A pair of desktop arms, one hand-led and one driven, uses the same forearm twice, so 3,000 are needed a year. The elbow servo's horn is on the right in one arm and on the left in the other.

Datum: elbow axis along Y, X toward the wrist.

- Elbow: horn and idler have their faces at y = ±14.5. Both are 16 mm across, with four 1.6 mm holes on a 12 mm circle; screws may enter 3 mm at most. The case's nose corners come 13.4 mm from the axis. With the forearm at 0°, the case's tail runs back to x = -24.5, within y = ±11.5 and z = ±10; the upper arm's seat holds it from x = -15.5 to -26.8, out to y = ±14.2 and up to z = 11.4. The forearm turns from 100° up to 78° down.
- Wrist servo: axis parallel at x = 100, z = 2. The case spans x = 75.5 to 109.5, y = ±11.5, z = -8 to 12. Holes for 2 mm screws are at x = 77.5, z = -6 and 10, on both sides.
- The room beyond x = 83 belongs to the next link.
- Load: 0.52 N m at elbow stall, and 1.1 N m sideways at the elbow when the hand is pushed. Indoor use.

Horns on either side call for a forearm that is symmetrical left to right. A channel open underneath does that, and one core can form it. It is 23 mm deep and tapers from 36 mm wide at the elbow to 28 mm at the wrist. PC-ABS is injection moulded, with two slides for the flanks and cross holes.

The cheeks' outer faces are at y = ±18. Draft and play leave 3.3 to 3.4 mm of thickness at the screws, so a 6 mm screw enters the horn by 2.6 to 2.7 mm. With the faces at ±17.5 it would enter by up to 3.2 mm, 0.2 mm more than allowed. Torque enters through one cheek only: 520 / (3.3 × 17² / 6) is about 3.3 MPa. The sideways load puts only 1100 / 29 = 38 N along each cheek, so stiffness rather than strength sets the walls.

The roof is scooped out to 18 mm ahead of the elbow axis, clear of the servo's nose at 13.4 mm. At 100° up the servo's tail stands in the scoop, and at y = ±11.5 the curved edge clears it by 0.6 mm along X and 0.4 mm at the nearest point. A scoop out to 17 mm would leave less than 0.1 mm there, too little for a moulding. Raised arcs inside the cheeks stop and centre the fork on horn and idler.

At the far end a cross rib backs the wrist servo's tail, and two shallower ribs stiffen the channel between. The piece ends at x = 81.5.

The model, in build123d:

```python
"""Forearm."""

import functools
import math
from build123d import *

FORE_L, FORE_OFF = 100, 2
WALL, RIB, DRAFT, FINE_DRAFT = 2.5, 1.6, 1, 0.6
SLIP, NIP = 0.1, 0.05  # play a side round a servo, and where its screws draw walls or cheeks in
LEAD_IN = 0.4
CLEAR_2 = 2.2
SUNK_D, SUNK_H = 4, 1.2  # counterbore of the screws that hold a servo's tail
REST_H = 1.2  # arcs inside a fork's cheeks: they end its way in, and centre it on the rims of horn and idler
TAIL = 24.5
HALF = 10
FACE = 11.5
HORN = 14.5
HORN_D = 16
CIRCLE = 12
HOLES = [(x, y) for x in (7.5, -22.5) for y in (-8, 8)]
TAIL_HOLES = HOLES[2:]
CHEEK_HALF, CHEEK_R = 18, 8.5  # thick enough that a 6 mm screw enters its horn by less than 3
FORE_TOP, FORE_KNEE, FORE_END, FORE_TAPER = 14.5, 18.5, 81.5, (10, 74)
SCOOP_X, SCOOP_DEPTH = 6, 12  # together they clear the elbow servo's tail at 100° up
FORE_EDGE = 0.5
FORE_RIBS = (30, 51)
REST_X = (2.5, 10.5)
CUT, KEEP = Mode.SUBTRACT, Mode.INTERSECT
FAR = 60


def lean(depth, angle=DRAFT):
    return depth * math.tan(math.radians(angle))


def outline(*corners):
    """A face through corners (u, v) or (u, v, radius)."""
    turning = sum(a[0] * b[1] - a[1] * b[0] for a, b in zip(corners, corners[1:] + corners[:1]))
    with BuildSketch() as face:
        Polygon(*[c[:2] for c in corners[::1 if turning > 0 else -1]], align=None)
        for u, v, radius in (c for c in corners if len(c) == 3):
            fillet(face.vertices().sort_by_distance((u, v, 0))[0], radius)
    return face.sketch


def panel(u0, u1, v0, v1, *radius):
    return outline((u0, v0, *radius), (u1, v0, *radius), (u1, v1, *radius), (u0, v1, *radius))


def about_u(*half):
    """An outline that is symmetric about its first axis."""
    return outline(*half, *[(u, -v, *r) for u, v, *r in reversed(half)])


def cheek(radius, *corners):
    """A round end about the origin, joined to an outline."""
    with BuildSketch() as face:
        Circle(radius)
        add(outline(*corners))
    return face.sketch


def tangent(radius, point, side):
    """Where a line from the point touches the circle about the origin."""
    angle = math.atan2(point[1], point[0]) + side * math.acos(radius / math.hypot(*point[:2]))
    return radius * math.cos(angle), radius * math.sin(angle)


def ring(diameter, start=0):
    """The four screws of a horn."""
    return [(diameter / 2 * math.cos(math.radians(a)), diameter / 2 * math.sin(math.radians(a))) for a in (start + 90 * k for k in range(4))]


def level(z):
    return Plane.XY.offset(z)


def flank(y):
    """Sketch plane (x, z) at y; it faces -Y."""
    return Plane.XZ.offset(-y)


def spots(plane, points):
    return Locations(*[plane.location * Pos(*p) for p in points])


def rest_face(horn, *corners):
    """Side view of the rests in a fork: the outline, less the horn."""
    with BuildSketch() as face:
        add(outline(*corners))
        Circle(horn / 2 + NIP, mode=CUT)
    return face.sketch


@functools.cache
def fork_rests():
    """The rests of a fork that is cored from below: they stand ahead of the horn and above it."""
    (x0, x1), high = REST_X, 2 * HORN_D
    with BuildPart() as rests:
        extrude(flank(0) * rest_face(HORN_D, (x0, 0), (x1, 0), (x1 + lean(high), high), (x0 - lean(high), high)), CHEEK_HALF, both=True)
        extrude(level(-1) * panel(-FAR, FAR, REST_H - HORN, HORN - REST_H), high + 2, taper=FINE_DRAFT, mode=CUT)
    return rests.part


def tail_holes(points, half):
    """Cuts the counterbored cross holes for a servo's tail, from both flanks."""
    with Locations(*[Plane(origin=(x, s * half, z), z_dir=(0, s, 0)) for x, z in points for s in (1, -1)]):
        CounterBoreHole(CLEAR_2 / 2, SUNK_D / 2, SUNK_H, half - FACE + 0.5)


def forearm_plan(elbow=CHEEK_HALF, wrist=FACE + WALL):
    return about_u((-CHEEK_R - 2, elbow), (FORE_TAPER[0], elbow, 100), (FORE_TAPER[1], wrist, 100), (FORE_END + 2, wrist))


def forearm_side(inset=0.0):
    knee = (FORE_KNEE + inset / 6, FORE_TOP - inset, 8 - inset)
    return knee, tangent(CHEEK_R - inset, knee, 1)


@functools.cache
def forearm_room():
    """The channel, open underneath."""
    height, (knee, start) = FORE_TOP + CHEEK_R, forearm_side(WALL)
    with BuildPart() as room:
        draft = lean(2 * CHEEK_R, FINE_DRAFT)
        extrude(level(-CHEEK_R) * forearm_plan(HORN + NIP + draft, FACE + NIP + draft), height, taper=FINE_DRAFT)
        extrude(flank(0) * outline((-FAR, -FAR), (FORE_L, -FAR), (FORE_L, knee[1]), knee, start, (-FAR, start[1])), FAR, both=True, mode=KEEP)
        fillet([e for e in room.edges() if min((e @ t).Z for t in (0, 1)) > start[1] - 0.1 and abs((e @ 0.5).Y) > HALF], WALL / 4)
        add(fork_rests(), mode=CUT)
    return room.part


def forearm_lead_in(x0, x1, half):
    """Flares the channel's end, from x1 out to x0."""
    with BuildPart() as flare:
        extrude(level(-CHEEK_R) * about_u((x0, half + 2.5 * LEAD_IN), (x1, half - LEAD_IN / 2)), FORE_TOP + CHEEK_R, taper=FINE_DRAFT)
    return flare.part


def forearm_mouth():
    return forearm_lead_in(FORE_END + 1, FORE_END - 2, FACE)


knee, start = forearm_side()
height, stop = FORE_TOP + CHEEK_R, FORE_L - TAIL - SLIP
with BuildPart() as scoop:  # for the nose and tail of the elbow servo
    with BuildSketch(level(-2)):
        with Locations((SCOOP_X, 0)):
            Ellipse(SCOOP_DEPTH, HORN - 0.3)
        add(panel(-FAR, SCOOP_X, -HORN - NIP, HORN + NIP))
    extrude(amount=height)
    add(fork_rests(), mode=CUT)
with BuildPart() as arm:
    extrude(flank(0) * cheek(CHEEK_R, (0, -CHEEK_R), (FORE_END, -CHEEK_R, 1.5), (FORE_END - lean(height), FORE_TOP, 1), knee, start), FAR, both=True)
    extrude(forearm_plan(), FAR, both=True, mode=KEEP)
    fillet([e for e in arm.edges() if (e @ 0).Y * (e @ 1).Y > 0 and abs((e @ 0).X - (e @ 1).X) > CHEEK_R], FORE_EDGE)
    add(forearm_room(), mode=CUT)
    add(scoop.part, mode=CUT)
    extrude(panel(stop, FORE_L, -FACE - NIP, FACE + NIP), height, mode=CUT)  # notch for the tail of the wrist servo
    add(forearm_lead_in(-CHEEK_R - 1, 2 - CHEEK_R, HORN), mode=CUT)
    add(forearm_mouth(), mode=CUT)
    top = FORE_TOP - WALL
    for x1, low in [(stop, 1 - CHEEK_R)] + [(x, 2) for x in FORE_RIBS]:
        rib = outline((x1 - RIB, top + 1), (x1, top + 1), (x1 - lean(top - low, FINE_DRAFT), low), (x1 - RIB + lean(top - low, FINE_DRAFT), low))
        extrude(flank(0) * rib, FACE + 1.2 + (HORN - FACE) * max(FORE_TAPER[1] - x1, 0) / (FORE_TAPER[1] - FORE_TAPER[0]), both=True)
    with spots(flank(0), ring(CIRCLE)):
        Cylinder(CLEAR_2 / 2, FAR, mode=CUT)
    tail_holes([(FORE_L + x, FORE_OFF + y) for x, y in TAIL_HOLES], FACE + WALL)

result = arm.part
```
